Inside a valve's hand gearbox, one upright shaft links three things: the valve's stem below, the worm wheel round it and the air actuator above. Either drive may turn the stem, through 90°, with up to 45 Nm.

Heights are from the valve's top face:
- The stem ends in a 9 mm square that rises to 12 mm.
- The worm wheel has an 18 mm bore from 5 to 59.5 mm, with a keyway for a 6 × 6 × 25 mm key centred at 32 mm.
- The actuator has a 14 mm square socket from 106.5 to 121.5 mm. Its flats are parallel to the stem's, and the key faces the middle of a flat.

The shaft goes in from above, through the wheel, with its key in place. Its ends are outside the gearbox's seals, where damp can reach them. Please plan for 2,000 a year.

One straight bar does it: 17.96 mm in diameter and 120 mm long, turned from C45, with no shoulder, so it drops through the wheel from above. Zinc plating protects the ends.

The foot has a 9 mm square socket, 13 mm deep, which leaves 1 mm over the stem. A round hole of the same width goes 3 mm deeper, so the tool that cuts the corners has somewhere to push its chips. At the corners 2.6 mm of wall remains.

The top is milled to a 13.96 mm square that ends 1.5 mm short of the actuator's floor. At 45 Nm it sees about 45,000 / (0.208 × 13.96³) = 80 MPa in shear, well within C45.

The keyway is 3.5 mm deep. The key passes on 45,000 / 9 = 5 kN, about 90 MPa on the keyway's side. Its slot starts 3.5 mm above the end of the socket's hole, so the two don't weaken the same section.

The model, in FreeCAD:

```python
"""Drive shaft, upright on the z axis; z = 0 is 51 mm above the valve's top face."""

import FreeCAD as App
import Part
from FreeCAD import Vector
from math import cos, radians, sin


def polar(r, angle):
    return (r * cos(radians(angle)), r * sin(radians(angle)))


VALVE_TOP_Z = 194
GEAR_JOINT_Z = 245
ACTUATOR_Z = 300
PLAY = 0.04
STEM_SQUARE, STEM_RISE = 9, 12  # ISO 5211 square
THROW = 3.8
OFF_CENTRE = 15
OFFSET = polar(THROW, -OFF_CENTRE)  # the worm turns in eccentrics that swing it out of mesh; this is its axis from theirs, in y and z
CLUTCH_Z = -18
WORM_Z = CLUTCH_Z + OFFSET[1]
GEAR_FOOT = VALVE_TOP_Z - GEAR_JOINT_Z
PEDESTAL_TOP = ACTUATOR_Z - GEAR_JOINT_Z
DRIVE_D, KEY, KEY_SINK = 18, (6, 25), 3.5  # DIN 6885 key
DRIVE_SQUARE, DRIVE_RISE = 14, 14  # ISO 5211 square
SOCKET_DEPTH = STEM_RISE + 1


def square_bar(across, start, end):
    """A square bar centred on the z axis."""
    return Part.makeBox(across, across, end - start, Vector(-across / 2, -across / 2, start))


def flats(shape, across, start, end):
    """Four flats on a shaft."""
    return shape.cut(square_bar(40, start, end).cut(square_bar(across, start, end)))


def rod(d, start, end, edge=0.5):
    bar = Part.makeCylinder(d / 2, end - start, Vector(0, 0, start))
    return bar.makeChamfer(edge, [e for e in bar.Edges if isinstance(e.Curve, Part.Circle)])


def key_slot(x, z, width, length, depth):
    """A round-ended slot along z, centred on height z, from x outwards."""
    r = width / 2
    low, high = z - length / 2 + r, z + length / 2 - r
    a, b = Vector(x, r, low), Vector(x, r, high)
    c, d = Vector(x, -r, high), Vector(x, -r, low)
    wire = Part.Wire([
        Part.LineSegment(a, b).toShape(),
        Part.Arc(b, Vector(x, 0, high + r), c).toShape(),
        Part.LineSegment(c, d).toShape(),
        Part.Arc(d, Vector(x, 0, low - r), a).toShape(),
    ])
    return Part.Face(wire).extrude(Vector(depth, 0, 0))


shaft = rod(DRIVE_D - PLAY, GEAR_FOOT, PEDESTAL_TOP + DRIVE_RISE)
shaft = flats(shaft, DRIVE_SQUARE - PLAY, PEDESTAL_TOP - 1, PEDESTAL_TOP + DRIVE_RISE)
shaft = shaft.cut(square_bar(STEM_SQUARE, GEAR_FOOT, GEAR_FOOT + SOCKET_DEPTH))
shaft = shaft.cut(Part.makeCylinder(STEM_SQUARE / 2, SOCKET_DEPTH + 3, Vector(0, 0, GEAR_FOOT)))
shaft = shaft.cut(key_slot(DRIVE_D / 2 - KEY_SINK, WORM_Z, KEY[0], KEY[1], KEY[0]))

result = shaft.removeSplitter()
Part.show(result)
```
